A 10 mm thick drive disc on a circuit breaker's cam shaft needs two identical pivots, 2,000 a year in all: one carries the pawl through which a motor charges the springs, the other, on the opposite face, a 14 mm roller that a latch holds. Pawl and roller are both 6 mm thick with an 8 mm bore, and the disc has a 7 mm hole for each pivot. Stretching the springs takes up to 34 N m at the pawl, which pushes about 25 mm from the shaft's axis, and the latch then holds back about 5 N m; a chain wheel turns 9.4 mm from the disc's face on the pawl's side, and the latch, as wide as the roller, must touch nothing but the roller.

The pawl's pivot is the harder case: 34 N m / 25 mm is about 1,400 N on a stud held at one end. It acts 3.2 mm from the disc, where the stud is 7.03 mm thick, so the stress is 1,400 × 3.2 / 34 mm³, about 130 MPa. C45 as turned yields at more than twice that.

The 7.03 mm spigot is pressed into the disc's 7 mm hole over 9.5 mm. A press fit takes no room on the far side, where a nut would stand out. The step up to the 7.95 mm bearing seats on the disc's face and sets the depth. That bearing is 6.4 mm long and leaves the 6 mm pawl or roller free to turn.

The head is 2 mm thick, which ends it 1 mm short of the chain wheel. At 12 mm across it holds the part on, yet stays 1 mm inside the roller's rim, clear of the latch. The stud is zinc-plated.

The model, in CadQuery:

```python
"""Disc stud."""

import cadquery as cq

PLAY = 0.2
RUN = 0.05
ARM_T = 6
DISC_T = 10
STUD_D = 8
EDGE = 0.3

# Three steps up z, with a chamfer at both ends
stud = (
    cq.Workplane("XY", origin=(0, 0, 0.5 - DISC_T))
    .circle((STUD_D - 0.97) / 2)
    .extrude(DISC_T - 0.5)
    .faces(">Z")
    .workplane()
    .circle((STUD_D - RUN) / 2)
    .extrude(ARM_T + 2 * PLAY)
    .faces(">Z")
    .workplane()
    .circle(12 / 2)
    .extrude(2)
    .faces("<Z or >Z")
    .edges()
    .chamfer(EDGE)
)

result = stud
```
